This plate closes the first stage of an oil-immersed vane pump, carries the shaft and fixes the pump to its bracket. Datum: shaft axis; z = 0 at the stage, toward the motor; u across, v up.

- Stage: bore 60 centred at v = −6, rotor 47.97, outlet at negative u.
- Shaft: journal 19.98 to z = 20, then 17; 131 N radial.
- Seal 17 × 30 × 7, with oil behind it, never vacuum.
- Air from the bearing's oil must go to the outlet side.
- Bracket face at z = 14: bore 38, four M5 on 48 at 45° reaching 7.5 deep, O-ring 57 × 2.5.
- Four M6 tie bolts at (±35, 12) and (±27, −33), ending at z = 12.4.
- Coupling begins at z = 32.
- Oil case: 46 to each side and below.
- 5,000 a year.

Iron serves as end wall, bearing and flange at once: it grinds flat against the stage and runs with an oiled steel journal. I cast it with its boss, then turn, mill and grind it.

The 14 mm plate carries a 37.96 mm spigot, 17 mm long, that centres the pump and holds the seal within a 4 mm wall. The journal has about 18 mm of bearing: 131 N / (20 × 18) = 0.36 MPa.

The O-ring groove lies outside the screw circle, so oil can't creep out along the screws. It is 1.9 mm deep and squeezes the ring by 0.6 mm.

A 3 mm drilling from the side feeds bath oil to the bearing, and another rises to the top to let air out. Two 2.5 mm drillings join them to the room behind the seal, so the seal never sees vacuum. On the stage face, a 24 mm recess round the shaft has a slot toward negative u that carries released air to the outlet.

The part in CadQuery (millimetres):

```python
"""Drive plate."""

from math import cos, radians, sin
import cadquery as cq

PUMP_SPIGOT, PUMP_SPIGOT_L, PUMP_PCD, PUMP_THREAD_L = 38, 17, 48, 9
OFFSET = 6
PLATE_T = 14
BLOCK_R, DECK_W, CAST_STOCK = 37, 66, 2
INLET_DECK = 35
JOURNAL = 20
SPIGOT_PLAY = 0.04
SEAL_OD = 30
SEAL_DEPTH = 7.5
SEAL_ROOM, SEAL_ROOM_DEPTH, SEAL_WAY, SEAL_WAY_R = 26, 9.5, 2.5, 12.5
SEAL_WAYS = [(-SEAL_WAY_R, 0), (0, SEAL_WAY_R)]
TIE_BOLTS = [(-35, 12), (35, 12), (27, -33), (-27, -33)]
STATOR_SCREWS = [(-36, -12), (36, -12)]
GROOVE_ID, GROOVE_OD, GROOVE_DEPTH = 57, 63.8, 1.9  # for an O-ring 57 x 2.5
OIL_WAY = 3
DEGAS_D = 24
DEGAS_DEPTH = 1.5
DEGAS_W = 3
DEGAS_REACH = 25.5
DRIVE_DRAIN = 165


def bolt_circle(d):
    return [(d / 2 * cos(radians(a)), d / 2 * sin(radians(a))) for a in range(45, 360, 90)]


def iron_casting(length, deck):
    """The section that plates and stators share, as cast: parted at half length, with stock on faces and deck."""
    section = (
        cq.Sketch()
        .push([(0, -OFFSET)])
        .circle(BLOCK_R)
        .push([(0, (deck + CAST_STOCK) / 2)])
        .rect(DECK_W, deck + CAST_STOCK)
        .push(TIE_BOLTS + STATOR_SCREWS)
        .circle(6.5)
        .reset()
        .clean()
        .vertices()
        .fillet(3)
        .reset()
    )
    return (
        cq.Workplane("XY", origin=(0, 0, length / 2))
        .placeSketch(section)
        .extrude(length / 2 + CAST_STOCK, taper=1.1)
        .mirror("XY", (0, 0, length / 2), union=True)
    )


def iron_block(length, deck, bolt_hole):
    machined = cq.Workplane("XY").box(100, 100, length, centered=(True, True, False)).translate((0, deck - 50, 0))
    return (
        iron_casting(length, deck)
        .intersect(machined)
        .copyWorkplane(cq.Workplane("XY", origin=(0, 0, length)))
        .pushPoints(TIE_BOLTS)
        .hole(bolt_hole)
    )


def degassing_recess(drain_angle):
    """A bearing's oil gives up its air here before it enters the first stage; the air leaves to the outlet side."""
    return (
        cq.Workplane("XY")
        .circle(DEGAS_D / 2)
        .extrude(DEGAS_DEPTH)
        .center(DEGAS_REACH / 2, 0)
        .slot2D(DEGAS_REACH + DEGAS_W, DEGAS_W)
        .extrude(DEGAS_DEPTH)
        .rotate((0, 0, 0), (0, 0, 1), drain_angle)
    )


top = PLATE_T + PUMP_SPIGOT_L
face = cq.Workplane("XY", origin=(0, 0, PLATE_T))
spigot_end = cq.Workplane("XY", origin=(0, 0, top))

plate = (
    iron_block(PLATE_T, INLET_DECK, bolt_hole=6)
    .copyWorkplane(face)
    .circle((PUMP_SPIGOT - SPIGOT_PLAY) / 2)
    .extrude(PUMP_SPIGOT_L)
    .copyWorkplane(face)
    .circle(GROOVE_OD / 2)
    .circle(GROOVE_ID / 2)
    .cutBlind(-GROOVE_DEPTH)
)
for d, depth in [(SEAL_OD, SEAL_DEPTH), (SEAL_ROOM, SEAL_ROOM_DEPTH), (JOURNAL, top)]:
    plate = plate.copyWorkplane(spigot_end).circle(d / 2).cutBlind(-depth)
plate = plate.edges(">Z").chamfer(0.5)
for d, depth in [(5, PUMP_THREAD_L), (4.2, PUMP_THREAD_L + 1.5)]:
    plate = plate.copyWorkplane(face).pushPoints(bolt_circle(PUMP_PCD)).circle(d / 2).cutBlind(-depth)

# The bath fills bearing and seal room from the unloaded side, and their air leaves through the deck
plate = (
    plate.copyWorkplane(cq.Workplane("YZ", origin=(0, 0, PLATE_T / 2)))
    .circle(OIL_WAY / 2)
    .cutBlind(-(BLOCK_R + 1))
    .copyWorkplane(cq.Workplane("ZX", origin=(0, INLET_DECK, PLATE_T / 2)))
    .circle(OIL_WAY / 2)
    .cutBlind(-INLET_DECK)
    .copyWorkplane(spigot_end)
    .pushPoints(SEAL_WAYS)
    .circle(SEAL_WAY / 2)
    .cutBlind(-(top - PLATE_T / 2))
    .cut(degassing_recess(DRIVE_DRAIN))
)

result = plate
```
